- Covers 276 mm of an open laser path on an optical plate. Users can lift the cabinet's lid, so no beam or reflection may escape sideways or upward.
- Two stand end to end. A strap, 90 mm wide and 98 mm high inside, bridges their outsides at the joint.
- Datum: x = 0 at the left end, y = 0 at the middle beam, z = 0 on the plate's top.
- Plate: 12 mm thick, from y −60 to 70. It has M4 threads at x 40 and 236, y ±53.
- Inside: three beams at y −14, 0 and 14, up to z 48. A prism mount fills x 148 to 204, y 22 to 38, up to z 66. At the far left an end block is 86 mm wide and 95.5 mm high.
- The finished plate slides lengthwise through a window from y −70 to 80, z −30 to 113.
- Beams total 88 mW; the plate rests on soft isolators.
- 400 a year.

A long cover of constant section suits folded sheet. I cut each shroud from 1.5 mm aluminium 5052-H32 by laser, make five bends, and coat it black so that stray light is absorbed.

The tunnel is 90 mm wide and 98 mm high outside, to fit the strap. Inside, 87 x 96.5 mm is left. That clears the end block by 0.5 mm at each side and 1 mm on top, so the block closes the tunnel's end. The prism mount has 5.5 mm beside it.

Both walls turn outward into feet that lie flat on the plate. Four 4.5 mm holes take the M4 screws outside the tunnel, so the cover comes off without disturbing the optics. The front foot continues past the plate's edge and turns down 15 mm, with 3 mm of air to the edge; it still passes the window.

The flat sheet is about 338 x 276 x 1.5 mm, or 0.38 kg. Steel would put almost three times that on the isolated plate.

The part in CadQuery (millimetres):

```python
"""Beam shroud."""

import cadquery as cq

SKIN = 1.5
PLATE_Y0 = -60
PLATE_Y1 = 70
SHROUD_L, SHROUD_W, SHROUD_H = 276, 45, 98
SHROUD_SCREWS = [(x, s * (SHROUD_W + 8)) for x in (40, SHROUD_L - 40) for s in (-1, 1)]


def bends(corners):
    """Picks the lengthwise edges that pass through the given (y, z) corners."""
    return lambda e: any(
        abs(e.Center().y - y) < 0.01 and abs(e.Center().z - z) < 0.01 for y, z in corners
    )


w, h, y0 = SHROUD_W, SHROUD_H, PLATE_Y0 - 3
wi, hi = w - SKIN, h - SKIN

section = [
    (y0 - SKIN, -15),
    (y0 - SKIN, SKIN),
    (-w, SKIN),
    (-w, h),
    (w, h),
    (w, SKIN),
    (PLATE_Y1, SKIN),
    (PLATE_Y1, 0),
    (wi, 0),
    (wi, hi),
    (-wi, hi),
    (-wi, 0),
    (y0, 0),
    (y0, -15),
]
inner = [(y0, 0), (-w, SKIN), (-wi, hi), (wi, hi), (w, SKIN)]
outer = [(y0 - SKIN, SKIN), (-wi, 0), (-w, h), (w, h), (wi, 0)]

# Sheet bent to an inner radius of its own thickness
shroud = cq.Workplane("YZ").polyline(section).close().extrude(SHROUD_L)
shroud = shroud.edges("|X").filter(bends(inner)).fillet(SKIN)
shroud = shroud.edges("|X").filter(bends(outer)).fillet(2 * SKIN)

shroud = (
    shroud.copyWorkplane(cq.Workplane("XY", origin=(0, 0, SKIN)))
    .pushPoints(SHROUD_SCREWS)
    .hole(4.5, SKIN)
)

result = shroud
```
